As a dispensing pump empties its bottle, air must follow at 2.5 mL a turn, about one turn a second, through a vent that keeps dust out and slows evaporation. The vent's cover sits at the rear of the pump's head, in a 5 mm socket in a PTFE block; counted inward from a plane 25.75 mm off the block's axis, just outside the surrounding jacket, the socket starts at 6.75 mm, and an air duct crosses it from 11.75 mm on. On the way in, the cover passes a 7.5 mm hole in the jacket's 2 mm wall. Users pull it out with two fingers, at 10 to 20 N, to fit a drying tube in its place; it meets air and reagent vapour at 15 to 40 °C, and 4,000 are needed a year.

Only air and vapour reach this part, so moulded PP will do.

The plug is 5.09 mm across, 0.09 mm tight in the socket, and grips over less than 4 mm, so fingers can still draw it. It ends 11 mm in, 0.75 mm short of the crossing duct, and can't cover it. Where it passes the jacket it is 7.1 mm thick, with 0.2 mm of clearance all round, so only the socket holds it.

Outside, a 10 mm flange hides the 7.5 mm hole. The knob narrows to 7 mm behind a 10 mm head, which gives two fingertips an edge to pull on. The mould parts along the axis, so this waist needs no slide.

Air enters by a 1 mm hole in the knob's face. At 2.5 mL/s it flows at 3.2 m/s, which costs well under 100 Pa, yet the hole is small enough to keep out most dust. Behind it the passage widens to over 2 mm, so the slide's core pin is sturdy.

CAD program (OpenSCAD, mm):

```openscad
// Vent cover.

$fn = 96;

WALL = 2;
DRAFT = 0.6;
PLAY = 0.2;
GRIP = 0.09;
VENT_D = 5;
VENT_HOLE = 7.5;
VENT_KNOB = 8;
KNOB_R = 5;
ROUNDING = 0.7;
eps = 0.01;

neck = VENT_HOLE / 2 - PLAY;
plug = (VENT_D + GRIP) / 2;

// How far a drafted wall moves in over its height.
function lean(height) = abs(height) * tan(DRAFT);

// A hole, d across at z0, open below and narrowing toward z1.
module drafted_hole(d, z0, z1) {
    translate([0, 0, z0 - eps])
        cylinder(h = z1 - z0 + eps, r1 = d / 2 + lean(eps), r2 = d / 2 - lean(z1 - z0));
}

module body() {
    rotate_extrude()
        polygon(concat(
            [[0, VENT_KNOB]],
            // rounded top edge
            [for (a = [90:-5:0])
                [KNOB_R - ROUNDING + ROUNDING * cos(a), VENT_KNOB - ROUNDING + ROUNDING * sin(a)]],
            [[KNOB_R, VENT_KNOB - 1.2], [3.5, VENT_KNOB - 2.2], [3.5, 1.8], [KNOB_R, 1.2], [KNOB_R, 0],
             [neck, 0], [neck, -WALL], [plug, -6], [plug, -10.5], [plug - 0.3, -11], [0, -11]]
        ));
}

difference() {
    body();
    drafted_hole(2.4, -11, VENT_KNOB - 1.6);
    // air hole
    translate([0, 0, -11 - eps])
        cylinder(h = VENT_KNOB + 11 + 2 * eps, r = 0.5);
}
```
